Each leg of a wheeled kitchen stand is two square steel tubes, one inside the other, held by a single M8 bolt straight across. Please design the piece that keeps the tubes from caving in when the bolt is tightened.

It sits inside the inner tube, which is 28.55 mm wide inside with a 1.6 mm wall. The bolt crosses the middle of that tube, 30 mm above its open lower end, through 9 mm holes. Reckon with 10 kN of bolt force. The piece must stay put when the legs are taken apart, and it will be coated together with the mild steel frame. We build 400 stands with four legs each, so 1,600 a year.

The bolt's 10 kN has to pass from wall to wall without bending them, so a short round tube on the bolt is enough. I take mild steel tube, 12.7 mm outside with a 1.6 mm wall. Its section is 56 mm², which gives 10,000/56 = 179 N/mm², below the 235 at which the steel yields.

The 9.5 mm bore lets the bolt through with room for a hole that is a little off. The ring still bears on the wall all round the 9 mm hole.

The length is 28.3 mm, 0.25 less than the room inside. It slides in without force, and the tube's walls spring that little gap shut before the sleeve takes the load. Two square saw cuts make the whole part. Being the same steel as the frame, it can be held with a tack weld before coating.

The model, in CadQuery:

```python
"""Leg sleeve."""

import cadquery as cq


def sleeve(bore, outside, length):
    """A washer, a spacer or a ring of a bearing."""
    return cq.Workplane("XY").circle(outside / 2).circle(bore / 2).extrude(length)


STUB_WALL = 1.6
LEG_SLEEVE_D, LEG_SLEEVE_LENGTH = 12.7, 28.3  # it keeps the bolt from crushing the tubes

result = sleeve(LEG_SLEEVE_D - 2 * STUB_WALL, LEG_SLEEVE_D, LEG_SLEEVE_LENGTH)
```
